- Upper half of the right panel of a drone's V-tail.
- Datum: x out along the panel from the fuselage's axis, y aft.
- Planform, leading / trailing edge: 646 / 826 at x 36, 674 / 828 at 180, 701 / 830 at 285, 733 / 831 at 332, 784 / 833 at 354, 812 / 834 at 359. The root's face is at x 40.
- Section: symmetric, about 5% of the chord to each side, trailing edge 1.4 thick over both halves.
- Neighbours: the lower skin on the chord plane; ribs and a web inside.
- Control surface: x 48 to 272, hinged at y 795 on the chord plane, round nose of radius 4.3, ±25°.
- Air load on the panel: about 15 N.
- Rain, sun, daily handling.
- 300 a year.

Split on the chord plane, the panel becomes two shallow dishes that form cleanly from sheet. This one is ABS with a 1.1 mm wall, since 15 N over the whole panel asks little and the ribs inside hold its shape.

The planform's curved end is formed in, so no separate tip has to be made and joined. The root is trimmed square at x 40.

A cutout opens the rear edge for the control surface, with 0.8 mm to spare at each end. Its front edge lies 3.4 mm ahead of the hinge line. The skin therefore reaches just over the surface's round nose and keeps the gap small through the whole travel. Inboard and outboard of the cutout the skin closes on its partner. The edge is trimmed 0.08 mm short of the chord plane for the glue.

The model, in CadQuery:

```python
"""Right tail upper skin. Drawn as the left one and mirrored at the end: the finished panel runs out toward -x, its root at x = -40."""

import math
from itertools import accumulate
import cadquery as cq

SEAM = 0.08  # each formed half stands this far off its parting plane
TRIM_R = 1.5  # corner that the router leaves
SKIN_WALL, EDGE_T = 1.1, 0.7  # EDGE_T: half of the trailing edge
TAIL_FOIL = (0.14, 0.125, 0.14)
END_GAP, SHROUD = 0.8, 3.4  # beside a control surface; skin edge ahead of its hinge
TAIL_ROOT_X = 40
TAIL_ROWS = [(36, 646, 826), (110, 660, 827), (180, 674, 828), (245, 689, 829), (285, 701, 830), (312, 715, 830), (332, 733, 831), (346, 757, 832), (354, 784, 833), (359, 812, 834)]  # x, leading edge, trailing edge
RUDDER_SPAN = (48, 272)
RUDDER_HINGE = (795, 0)


def block(x0, x1, y0, y1, z0, z1):
    return cq.Workplane("XY", origin=(x0, y0, z0)).box(x1 - x0, y1 - y0, z1 - z0, centered=False)


def between(rows, x):
    """The row at x, on smooth curves through the given rows."""
    k = min(max(sum(r[0] <= x for r in rows) - 1, 0), len(rows) - 2)
    h = rows[k + 1][0] - rows[k][0]
    t = (x - rows[k][0]) / h

    def slope(i, c):
        a, b = rows[max(i - 1, 0)], rows[min(i + 1, len(rows) - 1)]
        if i in (0, len(rows) - 1):
            return (b[c] - a[c]) / (b[0] - a[0])
        before, after = rows[i][0] - a[0], b[0] - rows[i][0]
        return ((rows[i][c] - a[c]) / before * after + (b[c] - rows[i][c]) / after * before) / (before + after)

    return [(1 + 2 * t) * (1 - t) ** 2 * rows[k][c] + t * (1 - t) ** 2 * h * slope(k, c) + t * t * (3 - 2 * t) * rows[k + 1][c] + t * t * (t - 1) * h * slope(k + 1, c) for c in range(1, len(rows[0]))]


def foil_z(y, chord, weights, wall=0.0):
    """Height of an aerofoil's side over its chord line, y behind the nose, a wall's thickness under the skin."""
    def skin(v):
        t = min(max(v / chord, 0), 1)
        return chord * math.sqrt(t) * (1 - t) * (weights[0] * (1 - t) ** 2 + 2 * weights[1] * t * (1 - t) + weights[2] * t * t) + EDGE_T * t

    return min(skin(y - wall * math.cos(k * math.pi / 60)) - wall * math.sin(k * math.pi / 60) for k in range(61)) if wall else skin(y)


def foil_side(x, nose, tail, foil, wall=0.0):
    """Points along the upper side of an aerofoil, from its nose to its tail."""
    chord = tail - nose
    ys = [wall + (chord - wall) * (k / 14) ** 2 for k in range(15)]
    return [cq.Vector(x, nose + y, foil_z(y, chord, foil, wall) if k > 0 else 0) for k, y in enumerate(ys)]


def half_foil_wire(x, nose, tail, foil, wall):
    """One side of an aerofoil, closed a little past the chord plane."""
    points, past = foil_side(x, nose, tail, foil, wall), -(3 + wall)
    corners = [points[-1], cq.Vector(x, tail + 0.2 - wall, past), cq.Vector(x, nose - 0.2 + wall, past), points[0]]
    return cq.Wire.assembleEdges([
        cq.Edge.makeSpline(points, parameters=list(range(len(points)))),
        *(cq.Edge.makeLine(a, b) for a, b in zip(corners, corners[1:])),
    ])


def along_nose(rows, steps):
    """Rows at even steps along the leading edge, each with the stretch that the sweep gives a wall there."""
    run = [0, *accumulate(math.dist(a[:2], b[:2]) for a, b in zip(rows, rows[1:]))]
    rows = [(s, *row) for s, row in zip(run, rows)]
    for k in range(steps + 1):
        row, ahead = between(rows, run[-1] * k / steps), between(rows, run[-1] * k / steps + 0.1)
        yield *row, min(math.hypot(1, (ahead[1] - row[1]) / (ahead[0] - row[0])), 3)


def tail_half(wall=0.0):
    """A tail panel on the upper side of its chord plane."""
    wires = [half_foil_wire(x, nose + wall * (swept - 1), tail, TAIL_FOIL, wall) for x, nose, tail, swept in along_nose(TAIL_ROWS, 18)]
    return cq.Workplane(obj=cq.Solid.makeLoft(wires))


def surface_cutout(span, hinge, tail):
    return block(span[0] - END_GAP, span[1] + END_GAP, hinge[0] - SHROUD, tail + 10, -120, 120).edges("|Z").fillet(TRIM_R)


result = (
    tail_half()
    .intersect(block(TAIL_ROOT_X, 400, 600, 900, SEAM, 150))
    .cut(tail_half(SKIN_WALL).translate((-0.35, 0, 0)))
    .cut(surface_cutout(RUDDER_SPAN, RUDDER_HINGE, TAIL_ROWS[-1][2]))
    .mirror("YZ")
)
```
